- Job: the earthed skin of a 24 kV T connector, safe to touch and flood.
- Datum: crossing of the barrel's axis (x, tank towards minus) and the leg's axis (z, up).
- A live inner screen lies inside: 50 mm across along the barrel, and up to 54 mm across down the leg to z = -137. It needs 12 mm of insulation, injected later and bonded to this skin.
- The barrel's mouth seals on a 70 mm collar that ends at x = -99.5; lap it by 12 mm.
- The barrel ends at x = 81. A cap snaps on there, with a 75 mm lip at x = 61 to 63.
- A cable adapter's 53.4 mm collar seats in the leg at z = -228 to -216.
- An M5 earth lead with 10 mm washers fastens to the leg, drawing under 1 mA.
- Width 100 mm at most. Mould: two halves, three cores. 30,000 a year.

Carbon-filled EPDM conducts, stretches and bonds to the rubber injected inside it. At 50 ohm cm, a 2 mm wall has 250 ohms per square, so under 1 mA raises the skin by less than a volt or so.

The barrel is 78 mm across and the leg 82. Less two walls, each leaves 12 mm round the live screen. The leg narrows to 60 mm at its end. Its mouth is 53 mm and the moulding core 78, so the shell stretches by 47% as it strips off.

The cuff is 68 mm inside, 2 mm under the collar, and flares to 71 mm to start easily. A 76 mm groove near the rear takes the cap's lip.

An ear 5 mm thick with a 5.3 mm hole takes the earth screw. It stands far enough off the leg for the washers to lie flat. Ear and top knob lie on the mould's parting, and the rubber enters through the knob.

The part in CadQuery (millimetres):

```python
"""Outer screen."""

import math

import cadquery as cq

GRIP = 1
CONE_L = 90
COLLAR_D = 70
PALM_T = 16
WASHER_T = 3
SPRING_H = 4.5
SCREW_HEX_L = 8
ROD_PROUD = 1.5
CUP_L = 7
INSERT_PROUD = 0.5
PLUG_L = 64
CONTACT_X = -PALM_T / 2
TIP_X = CONTACT_X - ROD_PROUD
FOOT_X = TIP_X - CONE_L
SEAT_X = PALM_T / 2 + WASHER_T + SPRING_H
INSERT_X = SEAT_X + SCREW_HEX_L - CUP_L
PLUG_X = INSERT_X + INSERT_PROUD
REAR_X = PLUG_X + PLUG_L
BODY_D, WAIST_D, MOUTH_D, MOUTH_TAPER_L, CUFF_L = 78, 75, 75, 18, 12
WAIST_FROM, WAIST_TO, WAIST_RAMP, SHOULDER_X = -80, -54, 3.5, 57
LEG_D, LEG_END_D, LEG_L, LEG_TAPER_L = 82, 60, 228, 85
BLEND_FROM, BLEND_TO, BLEND_IN, CROTCH_R = -10, 12, 5, 3
KNOB_D, KNOB_NECK_D, KNOB_H, KNOB_T, KNOB_FOOT_R = 20, 15, 7, 4, 2
EAR_X, EAR_Z, EAR_R, EAR_T, EAR_TOP, EAR_BOTTOM = -48, -171.5, 6.5, 5, -146, -183
SCREEN_T, LEG_MOUTH_D, ROOM_DROP = 2, 53, 15
FLARE, FLARE_L = 1.5, 6  # lead-in of the cuff and of the leg's mouth
GROOVE_D, GROOVE_TO, GROOVE_RAMP = 76, 63, 1.5  # takes the cap's lip
REAR_BORE = GROOVE_D - 2 * SCREEN_T
MOUTH_X = FOOT_X - CUFF_L
CUFF_Z = CUFF_L - LEG_L
EARTH_HOLE = 5.3
UPRIGHT = cq.Plane(origin=(0, 0, 0), xDir=(0, 0, 1), normal=(0, -1, 0))


def section(*corners, plane="XZ"):
    """A half section to revolve. Each corner is (along the axis, radius), with its rounding as a third."""
    points = [c[:2] for c in corners]
    half = cq.Sketch().polygon(points + points[:1])
    for along, radius, *rounding in corners:
        if rounding:
            corner = cq.selectors.NearestToPointSelector((along, radius, 0))
            half = half.vertices(corner).fillet(rounding[0]).reset()
    return cq.Workplane(plane).placeSketch(half)


def leg(radius, *lower, drop=0):
    """The leg, whose top sinks smoothly into the barrel; lower lists its corners on down."""
    start, top = (BLEND_FROM - drop, radius), (BLEND_TO - drop, radius - BLEND_IN)
    profile = cq.Workplane(UPRIGHT).moveTo(top[0], 0).lineTo(lower[-1][0], 0)
    for corner in (*reversed(lower), start):
        profile = profile.lineTo(*corner)
    return profile.tangentArcPoint(top, relative=False).close().revolve(360, (0, 0, 0), (1, 0, 0))


def cuff_bore():
    """Corners of the cuff, which flares to pass over the bushing's collar."""
    r = COLLAR_D / 2 - GRIP
    return [(MOUTH_X, 0), (MOUTH_X, r + FLARE), (MOUTH_X + FLARE_L, r), (FOOT_X, r)]


def leg_mouth():
    """Corners of the leg's mouth, which flares to take the adapter's collar."""
    r = LEG_MOUTH_D / 2
    return [(CUFF_Z, r), (FLARE_L - LEG_L, r), (-LEG_L, r + FLARE)]


def barrel_room():
    """What the outer screen encloses along the barrel."""
    waist, body = WAIST_D / 2 - SCREEN_T, BODY_D / 2 - SCREEN_T
    return section(*cuff_bore(), (FOOT_X + 4, waist), (WAIST_TO, waist),
                   (WAIST_TO + WAIST_RAMP, body), (SHOULDER_X - 4, body), (SHOULDER_X - 1, REAR_BORE / 2),
                   (REAR_X, REAR_BORE / 2), (REAR_X, 0)).revolve(360, (0, 0, 0), (1, 0, 0))


def leg_room():
    """What the outer screen encloses down the leg."""
    r, slope = LEG_D / 2 - SCREEN_T, (LEG_D - LEG_END_D) / 2 / LEG_TAPER_L
    return leg(r, (LEG_TAPER_L - LEG_L, r), (CUFF_Z + 6, LEG_END_D / 2 - SCREEN_T + slope * (CUFF_L + 6)), *leg_mouth(), drop=ROOM_DROP)


def ear_tangent(x, z, side):
    """Where the line from (x, z) touches the ear's round end."""
    dx, dz = x - EAR_X, z - EAR_Z
    angle = math.atan2(dz, dx) + side * math.acos(EAR_R / math.hypot(dx, dz))
    return EAR_X + EAR_R * math.cos(angle), EAR_Z + EAR_R * math.sin(angle)


def jacket():
    """The outside of the body: barrel, cap groove, leg, knob and earth ear."""
    body, waist, groove, top = BODY_D / 2, WAIST_D / 2, GROOVE_D / 2, BODY_D / 2 + KNOB_H
    barrel = section((MOUTH_X, 0), (MOUTH_X, MOUTH_D / 2, 1.5), (MOUTH_X + MOUTH_TAPER_L, body, 150), (WAIST_FROM - WAIST_RAMP, body, 4),
                     (WAIST_FROM, waist, 3), (WAIST_TO, waist, 3), (WAIST_TO + WAIST_RAMP, body, 4), (SHOULDER_X - 1.5, body, 2),
                     (SHOULDER_X, groove), (GROOVE_TO, groove, 1), (GROOVE_TO + GROOVE_RAMP, body, 1), (REAR_X, body, 2),
                     (REAR_X, 0)).revolve(360, (0, 0, 0), (1, 0, 0))
    knob = section((0, 0), (0, KNOB_NECK_D / 2), (top - KNOB_T, KNOB_NECK_D / 2), (top - KNOB_T, KNOB_D / 2, 1.5),
                   (top, KNOB_D / 2, 2.4), (top, 0), plane=UPRIGHT).revolve(360, (0, 0, 0), (1, 0, 0))
    knob_foot = cq.selectors.BoxSelector((-KNOB_D / 2, -KNOB_D / 2, body - 2), (KNOB_D / 2, KNOB_D / 2, body + 1), boundingbox=True)
    ear_top, ear_bottom = (SCREEN_T - LEG_D / 2, EAR_TOP), (-LEG_END_D / 2, EAR_BOTTOM)
    ear = (
        cq.Workplane("XZ")
        .moveTo(*ear_top)
        .lineTo(*ear_tangent(*ear_top, 1))
        .threePointArc((EAR_X - EAR_R, EAR_Z), ear_tangent(*ear_bottom, -1))
        .lineTo(*ear_bottom)
        .close()
        .moveTo(EAR_X, EAR_Z)
        .circle(EARTH_HOLE / 2)
        .extrude(EAR_T / 2, both=True)
    )
    return (
        barrel
        .union(leg(LEG_D / 2, (LEG_TAPER_L - LEG_L, LEG_D / 2), (-LEG_L, LEG_END_D / 2)))
        .edges("%BSPLINE").fillet(CROTCH_R)
        .edges("<Z").fillet(2)
        .union(knob)
        .edges(knob_foot).fillet(KNOB_FOOT_R)
        .union(ear)
    )


result = jacket().cut(barrel_room().union(leg_room()))
```
